In a humanoid's leg and waist drives, a frameless motor turns a strain wave gear through a hollow shaft. This piece supports the front of that shaft and lines up the parts around it. Distances run from the reducer's rear face toward the motor.

- Centre three parts on each other: the reducer (recess Ø70, 1.5 deep), the link (bore Ø70, from 0 to 10) and the motor housing (bore Ø70.04, from 10 on).
- Hold a ball bearing 25 × 32 × 4, from 0.3 to 4.3. It comes in from the motor's side.
- The case screws must clamp only the link, never this piece or the bearing.
- The stator's core starts at 12. Its winding, Ø53.6 to Ø66, reaches forward to 7.
- The gear's cam turns 2 ahead of the reducer's rear face.
- 400 a year.

Everything here is round and shares one axis, so I turn it from aluminium bar.

The outside is Ø69.96 and 13 long. It enters the reducer's recess by 1, fills the link's bore and reaches 2 into the housing, so one diameter centres all three. The recess is 1.5 deep, which leaves 0.5 free: the case screws can't squeeze the piece.

The bearing sits in a web 5.3 thick. Its seat is Ø32.04, which leaves 0.04 for retaining compound, and 4.5 deep for a bearing of 4. That again leaves 0.5 free, ahead of which stands a lip of 0.8. The web's front stays 1 away from the cam.

Behind the web only a rim 1.7 thick goes on to the stator. It passes outside the winding with 0.28 a side, and the web ends 2.7 short of it.

The part in CadQuery (millimetres):

```python
"""Motor shield 25. Holds the front bearing, and centres reducer, link and housing on each other.
z = 0 is the drive's output face, which looks up. The reducer's rear face lies at z = -28, and the motor below it."""

import cadquery as cq

LEAD_IN = 0.4  # chamfer on seats, spigots and bores
BOND = 0.04  # play on the diameter of a seat that takes retaining compound

reducer, eye, stator, bearing = 28, 10, 70, 32

PILOT = 1.5  # depth of the recesses that centre a link on the flange and the shield in the reducer
END_PLAY = 0.5  # ahead of the shield, and of the front bearing in it: the case screws clamp only the eye, and only the rear bearing locates the shaft
RACE, LIP = 4, 0.8  # width of the 67-series bearings, which are sealed, and of the shoulders behind them

# Heights of the drive's faces, from the output down.
recess = PILOT - reducer
front = recess - 2 * END_PLAY - LIP
mouth = -reducer - eye
stack = mouth - 2

out, seat, face = (stator - BOND) / 2, (bearing + BOND) / 2, recess - END_PLAY

shield = (
    cq.Workplane("XZ")
    .polyline([
        (seat - 1, face),
        (out - LEAD_IN, face),
        (out, face - LEAD_IN),
        (out, stack + LEAD_IN),
        (out - LEAD_IN, stack),
        (out - 1.7, stack),
        (out - 1.7, front - RACE),
        (seat + LEAD_IN, front - RACE),
        (seat, front - RACE + LEAD_IN),
        (seat, face - LIP),
        (seat - 1, face - LIP),
    ])
    .close()
    .revolve(360, (0, 0, 0), (0, 1, 0))
)

result = shield
```
